An aluminium door is held shut by a magnet, which can't grip aluminium. This part gives the magnet something to hold.

Measured on the rear face of the door's upright bar, from the midpoint between the two handle screws:
- Handle screws: M5, 45 mm above and below, entering from this side. Their button heads are 9.5 mm across.
- Magnet: a face 22 mm wide and 44 mm high, centred on the same height, 1 mm nearer the door's edge. With the door shut it stands 1.5 mm behind the bar.
- The bar's face runs from 14 mm on the edge side to 16 mm on the other.
- No further holes in the bar.

It must be magnetic and fill a 1.5 mm gap, so it is 1.5 mm steel sheet. Galvanised stock resists rust without painting, and a coat of paint would only hold the magnet off.

As the bar may have no more holes, the handle's own screws hold the plate. That makes it a strip 110 mm long, with two 5.5 mm holes 90 mm apart. The heads begin about 40 mm from the middle, while the magnet reaches only 22 mm, so it lands on flat sheet.

The strip is 20 mm wide: it covers nearly all of the magnet's 22 mm and stays within the bar on both sides. The corners are rounded by 2 mm. It is laser-cut and needs no bend.

CAD program (build123d, mm):

```python
"""Strike plate."""

from build123d import *

RIGHT, BACK, UP = Vector(1, 0, 0), Vector(0, 1, 0), Vector(0, 0, 1)
CUT = Mode.SUBTRACT


def pm(half, middle=0):
    """The two values that lie half to either side of middle."""
    return (middle - half, middle + half)


def spots(x, y, z):
    """A rectangular pattern: every combination of the coordinates given."""
    xs, ys, zs = (v if isinstance(v, (tuple, list)) else (v,) for v in (x, y, z))
    return [Vector(a, b, c) for a in xs for b in ys for c in zs]


CLEARANCE = {3: 3.4, 4: 4.5, 5: 5.5, 6: 6.6, 8: 9, 10: 11}
COUNTERBORE = {3: 6.5, 4: 8, 5: 9.5, 6: 11, 8: 14}
PANEL_T = 1.5
HANDLE_PITCH = 90


def frame(origin, z_dir=UP, x_dir=None):
    """The place whose z axis points along z_dir."""
    return Location(Plane(origin=Vector(origin), x_dir=x_dir, z_dir=z_dir))


def outline(points, plane=Plane.XY):
    """A face through corners (u, v), or (u, v, radius) for a rounded one."""
    with BuildSketch() as sketch:
        turn = sum(a[0] * b[1] - b[0] * a[1] for a, b in zip(points, [*points[1:], points[0]]))
        Polygon(*[p[:2] for p in (points if turn > 0 else points[::-1])], align=None)
        for u, v, radius in (p for p in points if len(p) == 3):
            fillet(sketch.vertices().sort_by_distance((u, v, 0))[0], radius)
    return plane * sketch.sketch.face()


def oblong(u, v, radius=0):
    """The corners of a rectangle over the spans u and v."""
    return [(a, b, radius) if radius else (a, b) for a, b in ((u[0], v[0]), (u[1], v[0]), (u[1], v[1]), (u[0], v[1]))]


def prism(points, axis, span, mode=Mode.ADD):
    """An outline extruded over span along "x" (corners in y, z), "y" (in x, z) or "z" (in x, y)."""
    plane, way = {"x": (Plane.YZ, RIGHT), "y": (Plane.XZ, BACK), "z": (Plane.XY, UP)}[axis]
    extrude(Pos(way * span[0]) * outline(points, plane), span[1] - span[0], dir=way, mode=mode)


def rods(d, points, way, length, mode=Mode.ADD):
    with Locations(*[frame(p, way) for p in points]):
        Cylinder(d / 2, length, align=(Align.CENTER, Align.CENTER, Align.MIN), mode=mode)


def holes(kind, d, points, way, depth, through=True, pitch=0, counterbore=None, countersink=0):
    """Drilled, reamed, bored or tapped holes. Under a blind thread the tap drill runs three pitches on."""
    rods(d, points, way, depth, CUT)
    if kind == "tap" and not through:
        rods(round(d - pitch + 0.01, 1), points, way, depth + 3 * pitch, CUT)
    if counterbore:
        rods(counterbore[0], points, way, counterbore[1], CUT)
    if countersink:
        with Locations(*[frame(p, way) for p in points]):
            Cone(countersink / 2, 0, countersink / 2, align=(Align.CENTER, Align.CENTER, Align.MIN), mode=CUT)


def clear(size, points, way, depth, sunk=0, cone=False):
    """Clearance holes for screws, counterbored by sunk or countersunk for ISO 10642."""
    holes("drill", CLEARANCE[size], points, way, depth, counterbore=sunk and (COUNTERBORE[size], sunk), countersink=cone * 2.24 * size)


with BuildPart() as plate:  # under the handle's screws
    prism(oblong(pm(10), pm(HANDLE_PITCH / 2 + 10), 2), "y", (0, PANEL_T))
    clear(5, spots(0, 0, pm(HANDLE_PITCH / 2)), BACK, PANEL_T)

result = plate.part
```
